This bracket hangs a roller rail on the side wall of a robot's hull. Take the wall's outer face and the rail's flat top as datums. The rail is 40 mm wide, its middle is 58 mm from the wall, and it is of thin weldable aluminium. Two M6 screws come through the wall from inside, 20 mm apart and 8.5 mm above the rail's top; the hull's floor bend lies just below them. A battery box begins 28.5 mm above the rail's top. In a hard landing the rail pushes each bracket upward with 850 N, in wet and grit. With four on every robot, 400 are needed a year.

The push of 850 N acts 58 mm from the wall, which makes 49 N m. It turns the bracket's top against the wall and pulls on the screws. What counts is the height from the screws to the upper edge that bears.

The body is 20 mm high. Alone it would bear 11.5 mm above the screws and load them with 49 / 0.0115 = 4.3 kN. An 8 mm thick heel against the wall rises to 26 mm, just under the battery box. The lever becomes 17.5 mm and the pull 2.8 kN for the pair.

The bracket is 36 mm wide and reaches 72 mm out, over most of the rail, which gives the weld length on both sides. The first 22 mm stay solid for the M6 threads, 16 mm deep. Beyond that a window leaves 4 mm walls.

It is milled from 6061 bar, which welds to the rail, and the threads are tapped in a jig.

The model, in build123d:

```python
"""Rail bracket."""

from build123d import *

TRACK_Y = 270
RAIL_W = 40
RAIL_H = 60
RAIL_Z = 64
BRACKET_SCREW_Z = 102.5
BRACKET_SCREW_X = 10
BRACKET_H, HEEL_H, HEEL_T = 20, 26, 8  # a rail bracket pulls on its screws low on the wall, and bears on it high up with a heel
HULL_Y = 212
PITCH = {3: 0.5, 4: 0.7, 5: 0.8, 6: 1, 8: 1.25, 10: 1.5, 12: 1.75}
CORE = {3: 2.5, 4: 3.3, 5: 4.2, 6: 5, 8: 6.8, 10: 8.5, 12: 10.2}
SHARP = "sharp"


def frame(origin, z, x):
    return Location(Plane(origin, x_dir=x, z_dir=z))


def flat(points, plane=Plane.XY):
    """A polygon; a third number rounds that corner."""
    face = Face(Wire.make_polygon([(p[0], p[1], 0) for p in points]))
    for x, y, radius in (p for p in points if len(p) == 3):
        face = face.fillet_2d(radius, [face.vertices().sort_by_distance((x, y, 0))[0]])
    return plane * (face if face.normal_at().Z > 0 else -face)


def section(*points, edge=0.4):
    """Half the section of a turned piece, from (diameter, height) corners; square outer edges get a lead-in, unless marked SHARP."""
    ring = [Vector(p[0] / 2, p[1]) for p in points]
    turning = sum(a.cross(b).Z for a, b in zip(ring, ring[1:] + ring[:1]))
    outline = []
    for before, corner, after, point in zip(ring[-1:] + ring[:-1], ring, ring[1:] + ring[:1], points):
        a, b = corner - before, after - corner
        square = abs(a.dot(b)) < 1e-6 and a.cross(b).Z * turning > 0
        if edge and square and SHARP not in point and corner.X > 0 and min(a.length, b.length) > 2.4 * edge:
            outline += [corner - a.normalized() * edge, corner + b.normalized() * edge]
        else:
            outline.append(corner)
    return flat([(p.X, p.Y) for p in outline], Plane.XZ)


def holes(where, *steps):
    """One hole at each place, from its (diameter, depth) corners."""
    hole = Solid.revolve(section((0, 0), *((d, -depth) for d, depth in steps), edge=0), 360, Axis.Z)
    add([place * hole for place in where], mode=Mode.SUBTRACT)


def tap(where, m, depth, through=False):
    """Threads at their major diameter; a blind one is drilled three pitches deeper."""
    drilled = depth + round(3 * PITCH[m])
    holes(where, (m, 0), (m, depth), *([(0, depth)] if through else [(CORE[m], depth), (CORE[m], drilled), (0, drilled + 0.3 * CORE[m])]))


reach, wide = TRACK_Y + RAIL_W / 2 - 6 - HULL_Y, 36
with BuildPart() as bracket:
    with BuildSketch():
        with Locations((0, reach / 2)):
            Rectangle(wide, reach)
        with Locations((0, reach / 2 + 9)):
            RectangleRounded(28, reach - 26, 6, mode=Mode.SUBTRACT)
    extrude(amount=BRACKET_H)
    with BuildSketch():
        Rectangle(wide, HEEL_T, align=(Align.CENTER, Align.MIN))
    extrude(amount=HEEL_H)
    tap([frame((x, 0, BRACKET_SCREW_Z - RAIL_Z - RAIL_H / 2), (0, -1, 0), (1, 0, 0)) for x in (-BRACKET_SCREW_X, BRACKET_SCREW_X)], 6, 16)

result = bracket.part
```
